The upper plate of a robot's middle carriage carries two swivelling arm masts. One is needed a year, for dry indoor use. Datum: plate centre, x lengthwise, mm.

- Twelve uprights, 20 (x) × 6, at (−180, ±44), (−153, ±78), (−84, ±118), (30, ±136), (153, ±78), (180, ±44). Each has an M3 thread at −3 in x and a 3 high tenon from +4 to +10. The four at x −153 and 30 also have a gusset against the plate's underside, from +10 to +26 in x and 27 high.
- Bearing housings below, at (±58, 0): spigot 41 × 4 high, three M3 on a 50 circle, the first toward +y. Each pushes 1.6 kN in the plate's plane.
- The masts sweep 46 round these centres, 1 above the plate.
- Gearmotors below: M3 at x ±92 and ±131, y ±12.
- Stop screws M5 at (±22.4, 0).
- Home switches below, M3: (45.6, 31.5), (53.4, 36), (−70.4, 31.5), (−62.6, 36).
- Rocker switch, 20, at (112, −92); charging socket, 8, at (124, −64).
- Cables and boards underneath need access.

The plate is a flat pattern of accurate holes, so it is laser-cut from 4 mm 6061-T6, then drilled, countersunk and tapped in a jig. Four millimetres matches the housings' spigots, which end flush under the turning feet. Housing and gearmotor screws are countersunk for the same 1 mm gap.

The outline, 386 × 286 mm, follows the uprights. Slots take their tenons, so the M3 screws only clamp.

Four bays give access to boards and cables. They leave a band 82 mm wide along the two bearings and a 32 mm rib across the middle. Beside a bearing seat about 150 mm² of the band remains: 1,600 / 150 is 11 MPa. The bay near the switch and socket is shorter, to leave metal for both. Two end windows lighten the band beyond the gearmotors' screws. Bay and window corners have 8 mm radii.

The model, in build123d:

```python
"""Middle top plate."""

import math
from build123d import *

swivel_range = (-47, 47)  # from stop to stop
end_play = 0.1
slot_play = 0.2
pitches = {2: 0.4, 3: 0.5, 4: 0.7, 5: 0.8, 6: 1}
clearance = {2: 2.4, 3: 3.4, 4: 4.5, 5: 5.5, 6: 6.6}
sink_ratio = 2.24  # ISO 10642 head
plate_t = 4
deck_z = 103
upright_t = 6
upright_h = 71
upright_screw, upright_tenon = -3, (4, 10)
deck_top = deck_z + plate_t
top_z = deck_top + upright_h
uprights = [(-180, 44), (-153, 78), (-84, 118), (30, 136), (153, 78), (180, 44)]  # mirrored in the end carriages
top_corners = [(193, 52), (167, 86), (98, 126), (45, 143)]
panel_at, stop_hole, switch_hole = (112, -92), 22.5, 20.5  # IEC 60947 22 mm operator, 20 mm round rocker
jack_at, jack_hole = (124, -64), 8.2  # 5.5 x 2.1 charging socket
shoulder_x = 58
housing_spigot = 41
housing_pcd = 50
swivel_module, swivel_teeth, swivel_pinion_teeth = 1.25, 58, 14
swivel_centres = swivel_module * (swivel_teeth + swivel_pinion_teeth) / 2
swivel_motor_holes = [(x, y) for x in (-11, 28) for y in (-12, 12)]
post_d, post_head = 5, 8.5  # the mast's foot meets the head of this screw at both ends of the swivel
index_angle = 120
home_r = 33.5
foot_l = 40
home_screws = (5, 14)
Z = Vector(0, 0, 1)
BASE = (Align.CENTER, Align.CENTER, Align.MIN)
BOTH = (-1, 1)


def polar(r, angle):
    return r * math.cos(math.radians(angle)), r * math.sin(math.radians(angle))


def frame(origin, z=Z, x=None):
    return Location(Plane(origin=origin, x_dir=x, z_dir=z))


def point(at, *p):
    return (at * Pos(*p)).position


def corner(before, at, after, radius):
    """Start, middle and end of the arc that rounds a corner; a chamfer has no middle."""
    back, on = (before - at).normalized(), (after - at).normalized()
    if radius < 0:
        return at - back * radius, None, at - on * radius
    half = math.radians(back.get_angle(on)) / 2
    reach = radius / math.tan(half)
    return at + back * reach, at + (back + on).normalized() * (radius / math.sin(half) - radius), at + on * reach


def outline(corners):
    """A sketch through (x, y) or (x, y, corner radius)."""
    points = [Vector(p[0], p[1]) for p in corners]
    turns = [
        corner(points[k - 1], at, points[(k + 1) % len(points)], p[2]) if len(p) > 2 else (at, None, at)
        for k, (p, at) in enumerate(zip(corners, points))
    ]
    with BuildSketch() as sketch:
        with BuildLine():
            for (start, middle, end), following in zip(turns, turns[1:] + turns[:1]):
                if middle is not None:
                    ThreePointArc(start, middle, end)
                elif (end - start).length > 1e-6:
                    Line(start, end)
                if (following[0] - end).length > 1e-6:
                    Line(end, following[0])
        make_face()
    return sketch.sketch


def window(x0, x1, y0, y1, radius):
    return outline([(x0, y0, radius), (x1, y0, radius), (x1, y1, radius), (x0, y1, radius)])


def four_quarters(corners, radius):
    """The corners of a figure that is symmetric about both axes, from those of its first quarter."""
    half = corners + [(-x, y) for x, y in reversed(corners)]
    return [(x, y, radius) for x, y in half + [(-x, -y) for x, y in half]]


def holes(points, along, d, depth, **more):
    return dict(points=[Vector(p) for p in points], along=Vector(along), d=d, depth=depth, **more)


def cleared(points, along, size, depth, countersunk=False):
    sink = {"countersink": sink_ratio * size} if countersunk else {}
    return holes(points, along, clearance[size], depth, **sink)


def tapped(points, along, size, depth, blind=True):
    run_out = 3 * pitches[size] if blind else 0
    return holes(points, along, size - pitches[size], depth + run_out, tap=size, tap_depth=depth, blind=blind)


def drill(groups):
    """Cuts groups of holes into the part that is being built; a blind hole ends in the drill's point."""
    for hole in groups:
        radius, depth = hole.get("ream", hole["d"]) / 2, hole["depth"]
        with Locations(*[frame(p, hole["along"]) for p in hole["points"]]):
            Cylinder(radius, depth, align=BASE, mode=Mode.SUBTRACT)
            if "tap" in hole:
                Cylinder(hole["tap"] / 2, hole["tap_depth"], align=BASE, mode=Mode.SUBTRACT)
            if "countersink" in hole:
                Cone(hole["countersink"] / 2, 0, hole["countersink"] / 2, align=BASE, mode=Mode.SUBTRACT)
            if hole.get("blind"):
                with Locations((0, 0, depth)):
                    Cone(hole["d"] / 2, 0, 0.3 * hole["d"], align=BASE, mode=Mode.SUBTRACT)


def spindles(kind):
    return (-shoulder_x, shoulder_x) if kind == "middle" else (0,)


def upright_way(kind):
    return 1 if kind == "middle" else -1


def upright_spots(kind, off_middle):
    return [(upright_way(kind) * (x + off_middle), side * y) for x, y in uprights for side in BOTH]


def housing_spots(x):
    return [(x + dx, dy) for dx, dy in (polar(housing_pcd / 2, angle) for angle in (90, 210, 330))]


def swivel_motor_frame(x):
    return Pos(x, 0, top_z) * Rot(0, 0, 180 if x < 0 else 0) * Pos(swivel_centres, 0, 0)


def post_spot(x):
    """The swivel's stop stands opposite its motor."""
    return point(swivel_motor_frame(x), -swivel_centres - (foot_l + post_head) / 2 / polar(1, swivel_range[1])[0], 0, plate_t)


def home_frame(x):
    """The swivel's home switch hangs under the top plate."""
    return frame((x + polar(home_r, index_angle)[0], polar(home_r, index_angle)[1], top_z), -Z, polar(1, index_angle - 90))


def frame_holes(kind, z, along):
    """Holes for the screws of the uprights and the bearing housings; z is the outer face."""
    return [
        cleared([(*p, z) for p in upright_spots(kind, upright_screw)], along, 3, plate_t),
        cleared([(*p, z) for x in spindles(kind) for p in housing_spots(x)], along, 3, plate_t, countersunk=True),
    ]


def frame_openings(kind):
    """Slots for the uprights' tenons and seats for the bearing housings."""
    with BuildSketch() as sketch:
        with Locations(*upright_spots(kind, sum(upright_tenon) / 2)):
            Rectangle(upright_tenon[1] - upright_tenon[0] + slot_play, upright_t + slot_play)
        with Locations(*[(x, 0) for x in spindles(kind)]):
            Circle((housing_spigot + slot_play) / 2)
    return sketch.sketch


def top_plate_holes(kind):
    motors = [(swivel_motor_frame(x) * Pos(p)).position for x in spindles(kind) for p in swivel_motor_holes]
    homes = [point(home_frame(x), screw, 0, 0) for x in spindles(kind) for screw in home_screws]
    return frame_holes(kind, plate_t, -Z) + [
        cleared([(p.X, p.Y, plate_t) for p in motors], -Z, 3, plate_t, countersunk=True),
        tapped([(p.X, p.Y, plate_t) for p in homes], -Z, 3, plate_t, blind=False),
        holes([(post_spot(x).X, 0, plate_t) for x in spindles(kind)], -Z, post_d + end_play, plate_t),
        *[holes([(*jack_at, plate_t)], -Z, jack_hole, plate_t)] * (kind == "middle"),
    ]


kind = "middle"

bay = [(16, 41), (162, 41), (136, 72), (76, 104), (16, 124)]
short_bay = [(16, 41), (88, 41), (88, 100), (16, 124)]
# An end plate is closed beside its swivel motor, so that the pinion stays square to its gear while the carriage is skidded round
bays = [(1, 1, bay), (-1, 1, bay), (-1, -1, bay), (1, -1, short_bay)] if kind == "middle" else [(-1, 1, bay), (-1, -1, bay)]
windows = [(-176, -143, -28, 28), (143, 176, -28, 28)] if kind == "middle" else [(-176, -48, -28, 28), (120, 176, -28, 28)]
with BuildPart() as part:
    with BuildSketch():
        add(outline(four_quarters(top_corners, 12)))
        add(frame_openings(kind), mode=Mode.SUBTRACT)
        for sx, sy, corners in bays:
            add(outline([(sx * x, sy * y, 8) for x, y in corners]), mode=Mode.SUBTRACT)
        for sides in windows:
            add(window(*sides, 8), mode=Mode.SUBTRACT)
        with Locations(panel_at):
            Circle((switch_hole if kind == "middle" else stop_hole) / 2, mode=Mode.SUBTRACT)
    extrude(amount=plate_t)
    drill(top_plate_holes(kind))

result = part.part
```
